- The ram of a small air press is round and could turn. This part travels with it, 85 mm behind its axis, and slides in the fixed arm to stop that.
- Datum: the top face of the ram's guide plate, with the ram fully raised. Heights are in mm.
- Guide plate: steel, 4 thick, with a 9 hole that carries this part.
- Arm: a sintered bronze bush of bore 12, from 9.5 to 29.5 above the datum.
- Motion: 75 down and back, 30 times a minute. The bush must stay filled over its whole length.
- Room: 10 behind the part's axis, 35 below the plate, open above.
- Load: the pressing force passes it by. Hands may turn the tool holder with 2 N·m.
- Surroundings: workshop dust, oil and damp air.
- Quantity: 3,000 a year.

The rod slides in bronze and holds 2 N·m at 85 mm, which is 24 N sideways. It is turned from C45, ground and hard chromed against wear and rust. At 11.96 mm it has 0.04 mm of play in the bush.

**Length.** With the ram down, the bush's upper end is 29.5 + 75 = 104.5 mm above the plate. The rod's shoulder stands on a 1.6 mm washer and the rod rises 110 mm from there, so it ends 7.1 mm past the bush.

**Foot.** An M8 stud passes the 9 mm hole with 0.5 mm to spare all round, so the rod can find the bush's line before its nut is tightened. Its 22 mm take the plate, washers and nut, 16 mm in all.

**Relief.** A neck of 6.1 mm, 2.5 mm long, ends the thread short of the shoulder, which then seats flat. It is the weakest section. With the ram down it sees 24 N × 85 mm / 22.3 mm³ = 91 MPa of bending, besides the nut's pull.

The part in build123d (millimetres):

```python
"""Guide rod. z = 0 is its shoulder, 1.6 above the top face of the guide plate."""

from build123d import *

M8 = (8, 1.25)
PLAY = 0.04  # comes off the shaft of a sliding fit
END_CHAMFER = 1
GUIDE_D = 12
GUIDE_L = 110
GUIDE_STUD_L = 22
GUIDE_RELIEF = 2.5
FOOT = (Align.CENTER, Align.CENTER, Align.MIN)
UP = (0, 0, 1)
DOWN = (0, 0, -1)


def toward(origin, way, x_way=None):
    """A place whose z points along way."""
    return Plane(origin, x_dir=x_way, z_dir=way).location


def outline(plane, *points):
    with BuildSketch(plane) as sketch:
        with BuildLine():
            Polyline(*points, close=True)
        make_face()
    return sketch.sketch


def turned(*points, mode=Mode.ADD):
    """Revolves a half section of (radius, z) about z."""
    revolve(outline(Plane.XZ, *points), Axis.Z, mode=mode)


def boss(d, origin, way, length, mode=Mode.ADD):
    with Locations(toward(origin, way)):
        Cylinder(d / 2, length, align=FOOT, mode=mode)


def relief_d(thread):
    """The neck in which an outside thread runs out."""
    return round(thread[0] - 1.5 * thread[1], 1)


def groove(inner_d, outer_d, z, width):
    """A ring groove about z, with its middle at z."""
    low, high = z - width / 2, z + width / 2
    turned((inner_d / 2, low), (outer_d / 2, low), (outer_d / 2, high), (inner_d / 2, high), mode=Mode.SUBTRACT)


def rim_at(part, z):
    """The widest round edge at a height."""
    return part.edges().filter_by(GeomType.CIRCLE).filter_by_position(Axis.Z, z - 0.01, z + 0.01).sort_by(SortBy.RADIUS)[-1]


with BuildPart() as part:
    boss(GUIDE_D - PLAY, (0, 0, 0), UP, GUIDE_L)
    boss(M8[0], (0, 0, 0), DOWN, GUIDE_STUD_L)
    chamfer([rim_at(part, -GUIDE_STUD_L), rim_at(part, GUIDE_L)], END_CHAMFER)
    groove(relief_d(M8), GUIDE_D, -GUIDE_RELIEF / 2, GUIDE_RELIEF)

result = part.part
```
